- End stop for a screw that racks a switchgear truck 610 mm into its cubicle. In the service position the nut runs against this part.
- It sits behind the thread, which is 36 mm across. The screw steps down there to a 22 mm end, and a groove for a 1.2 mm circlip starts 4 mm behind the step.
- The nut's flat rear face surrounds the thread and pushes the part rearward, against the circlip.
- On the way, part and screw pass through openings 44 mm wide in three sheets.
- Load: 15 N m on a 10 mm pitch at one-third efficiency, 2π × 15 / 0.010 / 3 = 3.1 kN. A crank forced on with 250 N at 150 mm gives 2.5 times that.
- Indoor air, some grease. One per truck, 600 a year.

A plain ring is enough, because step and circlip already hold it along the screw.

- **Outside, 40 mm:** it must overlap the nut beyond the 36 mm thread and still pass the 44 mm holes. This gives 2 mm of overlap all round and 2 mm of clearance in the sheets.
- **Pressure on the nut:** 3100 N on π/4 × (40² − 36²) = 239 mm² is 13 MPa, or 33 MPa with the crank forced. How far ring and circlip then bend is to be tested.
- **Bore, 22.2 mm:** it slips over the 22 mm end by hand once the screw has been wound through its nut.
- **Thickness, 4 mm:** it fills the space between step and groove, so the stop has no noticeable play.
- **Making:** drilled and parted from bright C45 bar, tumbled to take off the burrs, and blackened. No face needs a second chucking.

The model, in build123d:

```python
"""Travel stop ring."""

from build123d import *

ZERO = (0, 0)
RIGHT = (1, 0, 0)
REAR = (0, 1, 0)
UP = (0, 0, 1)
SCREW_TIP_D = 22
STOP_RING_D = 40
STOP_RING_T = 4
CUT = Mode.SUBTRACT
PLANES = {"X": Plane.YZ, "Y": Plane.XZ, "Z": Plane.XY}
WAYS = {"X": Vector(RIGHT), "Y": Vector(REAR), "Z": Vector(UP)}


def prism(axis, start, end, sketch, mode=Mode.ADD):
    """Extrudes a sketch along X (drawn in y, z), Y (x, z) or Z (x, y)."""
    extrude(Pos(WAYS[axis] * start) * (PLANES[axis] * sketch), amount=end - start, dir=WAYS[axis], mode=mode)


def rounds(axis, start, end, diameter, centres=(ZERO,), mode=Mode.ADD):
    with BuildSketch() as sketch:
        with Locations(*centres):
            Circle(diameter / 2)
    prism(axis, start, end, sketch.sketch, mode)


def holes(axis, start, end, diameter, centres=(ZERO,)):
    rounds(axis, start, end, diameter, centres, CUT)


outside = STOP_RING_D
bore = SCREW_TIP_D + 0.2
length = STOP_RING_T

with BuildPart() as tube:
    rounds("Z", 0, length, outside)
    holes("Z", 0, length, bore)

result = tube.part
```
